- Closes the meter column of an outdoor wall-hung cabinet, once at its foot and once at its head. Live, unmetered parts are inside; tenants' wiring space is beyond.
- Datum: covers' outer face for depth, the part's underside for height, the column's centre for width.
- Side walls: earthed steel, 188 mm apart, with 5.5 mm holes 50 and 150 mm deep, 11.5 mm up. Tools reach them from outside the column.
- Cabinet back: 192.5 mm deep. A cover's edge reaches 3.2 mm deep in front.
- At the foot, an earthing clip with a 5.5 mm hole sits on the underside, 40 mm left and 26 mm deep. It needs bare metal and pushes up with 9 N.
- Live parts start 54 mm above the foot barrier's underside and 31 mm below the head barrier's. Keep 12.7 mm from them.
- One design for both places, 6,000 a year.

The brief asks for an earthed lid between two walls that can be fixed from outside the column. I make it a tray of 1.5 mm galvanised steel, punched on a turret, bent and powder coated. For 6,000 trays of 188 x 187.5 mm a die doesn't pay.

Three rims, 20 mm high, stiffen the front and sides. The side rims carry the threads: each M5 hole is drawn into a collar, which gives 2.9 mm of thread, or 3.6 turns, so no loose nuts are needed among live parts. At the foot the rims point up and still end 34 mm below the nearest live part.

The front rim stands 4.5 mm deep, 1.3 mm behind the cover's edge. The rear edge has no rim and stops 0.5 mm short of the back.

A fifth collar takes the earthing clip's screw, and the coating is masked there. In the head barrier a short screw shuts that hole. The four side threads are masked too: powder would jam them, and their screws carry the earth from the tray and its clip to the walls, which must be bare under the screw heads.

The model, in FreeCAD:

```python
"""End barrier."""

import FreeCAD as App
import Part
from FreeCAD import Vector

SIDES = (-1, 1)
DEPTH = 194
SHEET = 1.5  # 16 gauge; inside bend radii are one thickness
BEND = 2 * SHEET  # outside radius
BACK_Y = DEPTH - SHEET
COLLAR = 1.4  # height of extruded, tapped holes: 3.6 turns of M5, which bear 1.9 kN
PLAY = 0.5  # between sheet pieces that pass each other
SEAM_LEFT = 210
SEAM_RIGHT = 411
GUTTER_IN = 6.5
COLUMN_HALF = (SEAM_RIGHT - SEAM_LEFT) / 2 - GUTTER_IN
END_RIM, END_FRONT, END_SCREW_Y, END_SCREW_H = 20, 4.5, (50, 150), 11.5
CLIP_AT = (-40, 26)


def bent(normal, *points):
    """Section of bent sheet: one face follows the points, the metal lies to their left.

    Seen against the normal, every bend is a square turn to the left.
    """
    ways = [(b - a).normalize() for a, b in zip(points, points[1:])]

    def side(r):
        """Edges of one face of the sheet, with its bend radius, and its two ends."""
        first = points[0] + normal.cross(ways[0]) * (BEND - r)
        last = points[-1] + normal.cross(ways[-1]) * (BEND - r)
        edges, at = [], first
        for p, a, b in zip(points[1:-1], ways, ways[1:]):
            centre = p + (b - a) * BEND
            start, end = centre - b * r, centre + a * r
            middle = centre + (a - b).normalize() * r
            edges.append(Part.LineSegment(at, start).toShape())
            edges.append(Part.Arc(start, middle, end).toShape())
            at = end
        edges.append(Part.LineSegment(at, last).toShape())
        return edges, first, last

    near, near_first, near_last = side(BEND)
    far, far_first, far_last = side(SHEET)
    end = Part.LineSegment(near_last, far_last).toShape()
    start = Part.LineSegment(far_first, near_first).toShape()
    return Part.Face(Part.Wire([*near, end, *reversed(far), start]))


def collars(sheet, spots, d, way, height=COLLAR):
    """Extruded, tapped holes: the screw enters at the spots, the collar stands on the far side of the sheet."""
    tubes = [Part.makeCylinder((d + SHEET) / 2, height, p + way * SHEET, way) for p in spots]
    holes = [Part.makeCylinder(d / 2, SHEET + height, p, way) for p in spots]
    return sheet.fuse(tubes).cut(holes)


def partition(rear, screws):
    """A tray across the meter column, with tapped collars in its side rims."""
    half, relief = COLUMN_HALF, BEND + 1
    x0 = relief - half
    front = bent(
        Vector(1, 0, 0),
        Vector(x0, END_FRONT, END_RIM),
        Vector(x0, END_FRONT, 0),
        Vector(x0, rear, 0),
    ).extrude(Vector(2 * (half - relief), 0, 0))
    y0 = END_FRONT + relief
    sides = bent(
        Vector(0, -1, 0),
        Vector(-half, y0, END_RIM),
        Vector(-half, y0, 0),
        Vector(half, y0, 0),
        Vector(half, y0, END_RIM),
    ).extrude(Vector(0, rear - y0, 0))
    tray = front.fuse(sides).removeSplitter()
    for i in SIDES:
        tray = collars(tray, [Vector(i * half, y, END_SCREW_H) for y in screws], 5, Vector(-i, 0, 0))
    return tray


barrier = partition(BACK_Y - PLAY, END_SCREW_Y)
barrier = collars(barrier, [Vector(*CLIP_AT, 0)], 5, Vector(0, 0, 1))  # the bond clip's; a screw shuts it in the upper barrier

result = barrier.removeSplitter()
Part.show(result)
```
